This part joins the top of a drone's landing leg to the hub, and also takes a strut that carries cargo. The datum is where the leg's axis meets the underside of the hub's flat floor. The leg is a 40 mm tube with a 2 mm wall. It runs down and outward, 20.75° from vertical, and its end lies 20 mm from the datum along its axis.

M8 screws come down through the floor 53.5 mm inboard and 9 mm outboard, 31 mm to either side. The strut's fork has a slot of 8.2 mm and a level 8 mm pin, 39 mm inboard and 38 mm below the datum; it pulls down and inward at 50° to the level. At peak thrust the leg pushes up with 22 kN and the strut pulls 2.5 kN. Outdoor use, 96 a year.

A leaning sleeve, a level flange and an upright lug meet here at odd angles. Cut from solid, most of the block would become chips, so the socket is investment cast in A356. It is solution treated and aged before the flange, bores and threads are machined.

The flange is 97 × 82 mm and 12 mm thick, tapped through for the four M8 screws. The sleeve is 48 mm outside, with a bore of 40.3 mm that leaves room for adhesive over 65 mm of leg. Above that the bore narrows to 32 mm, and the leg's end stands on the ledge. The thrust along the leg is 22 / cos 20.75° = 23.5 kN, or 98 MPa on the tube's 239 mm², so the adhesive needn't carry it.

The lug is 7.8 mm thick to enter the fork, with an 8.1 mm hole. The strut's 2.5 kN presses on it with 40 MPa.

CAD program (build123d, mm):

```python
"""Leg socket."""

import math
from build123d import *

ARM_Z = 1585
HUB_ROOM = 98
PLATE_T = 4
FLOOR_Z = ARM_Z - HUB_ROOM / 2  # top of the hub's floor
BEARER_R = 427.5
EYE_R, EYE_T, EYE_HOLE = 11, 7.9, 8.1
LEG_D = 40
SPLAY = 15
TRACK = 1400
FITTING_D = 48
BOND = 0.3
CORED_D = 32
SKID_Z = FITTING_D / 2
LEG_LEAN = math.degrees(math.atan(math.sqrt(2) * math.tan(math.radians(SPLAY))))  # from vertical; SPLAY is the lean seen from the drone's front or side
LEG_TOP_Z = FLOOR_Z - PLATE_T
TOP_FLANGE, TOP_FLANGE_HALF, TOP_FLANGE_T, TOP_SCREW_R, TOP_SCREW_Y = (-66, 31), 41, 12, (365, BEARER_R), 31
TOP_SLEEVE, TOP_SEAT, TOP_LUG, TOP_BLEND = 85, 20, (-39, -38), 1
Y = Vector(0, 1, 0)


def sin(degrees):
    return math.sin(math.radians(degrees))


def cos(degrees):
    return math.cos(math.radians(degrees))


def tan(degrees):
    return math.tan(math.radians(degrees))


def outline(points, plane=Plane.XY):
    """A face through points; a third number rounds that corner."""
    face = Face(Wire.make_polygon([p[:2] for p in points]))
    for p in points:
        if len(p) > 2 and p[2]:
            face = face.fillet_2d(p[2], [face.vertices().sort_by_distance((*p[:2], 0))[0]])
    return plane.from_local_coords(face if face.normal_at().Z > 0 else -face)


def slab(x0, x1, y0, y1, z0, z1):
    return Solid.make_box(x1 - x0, y1 - y0, z1 - z0, Plane((x0, y0, z0)))


def rod(d, start, way, length):
    return Solid.make_cylinder(d / 2, length, Plane(origin=start, z_dir=way))


def leg_half(z):
    """Half the distance between the legs at height z."""
    return TRACK / 2 - (z - SKID_Z) * tan(SPLAY)


LEG_TOP_R = leg_half(LEG_TOP_Z) * math.sqrt(2)
TOP_HOLES = [(r - LEG_TOP_R, s * TOP_SCREW_Y) for r in TOP_SCREW_R for s in (-1, 1)]
LEG_UP = Vector(-sin(LEG_LEAN), 0, cos(LEG_LEAN))  # x points outward, the way the leg leans
LEG_SEAT = LEG_D + BOND


def leg_socket_body():
    with BuildPart() as body:
        add(rod(FITTING_D, (0, 0, 0), -LEG_UP, TOP_SLEEVE))
        add(slab(-TOP_SLEEVE, TOP_SLEEVE, -TOP_SLEEVE, TOP_SLEEVE, -TOP_FLANGE_T / 2, TOP_SLEEVE), mode=Mode.SUBTRACT)
        with BuildSketch():
            with Locations((sum(TOP_FLANGE) / 2, 0)):
                RectangleRounded(TOP_FLANGE[1] - TOP_FLANGE[0], 2 * TOP_FLANGE_HALF, 10)
        extrude(amount=-TOP_FLANGE_T)
        corner = (TOP_LUG[0] - EYE_R, TOP_LUG[1] - EYE_R)
        extrude(outline([(corner[0], -TOP_FLANGE_T), (*corner, EYE_R), (0, corner[1]), (0, -TOP_FLANGE_T)], Plane.XZ), amount=(EYE_T - 0.1) / 2, both=True)
        under_flange = body.faces().filter_by(Plane.XY).sort_by_distance((0, TOP_SCREW_Y, -TOP_FLANGE_T))[0].inner_wires().edges()
        beside_lug = body.edges().filter_by(Axis((0, 0, 0), LEG_UP)).filter_by(lambda edge: 1 < abs(edge.center().Y) < EYE_T)
        fillet([*under_flange, *beside_lug], TOP_BLEND)
    return body.part


def leg_socket_cores():
    return [(rod(LEG_SEAT, LEG_UP * -TOP_SEAT, -LEG_UP, 2 * TOP_SLEEVE) + rod(CORED_D, LEG_UP * 8, -LEG_UP, 2 * TOP_SLEEVE), -LEG_UP)]


with BuildPart() as socket:
    add(leg_socket_body())
    add([core for core, _ in leg_socket_cores()], mode=Mode.SUBTRACT)
    add(rod(EYE_HOLE, (TOP_LUG[0], -EYE_T, TOP_LUG[1]), Y, 2 * EYE_T), mode=Mode.SUBTRACT)
    with Locations(*TOP_HOLES):
        Hole(8 / 2, TOP_FLANGE_T)

result = socket.part
```
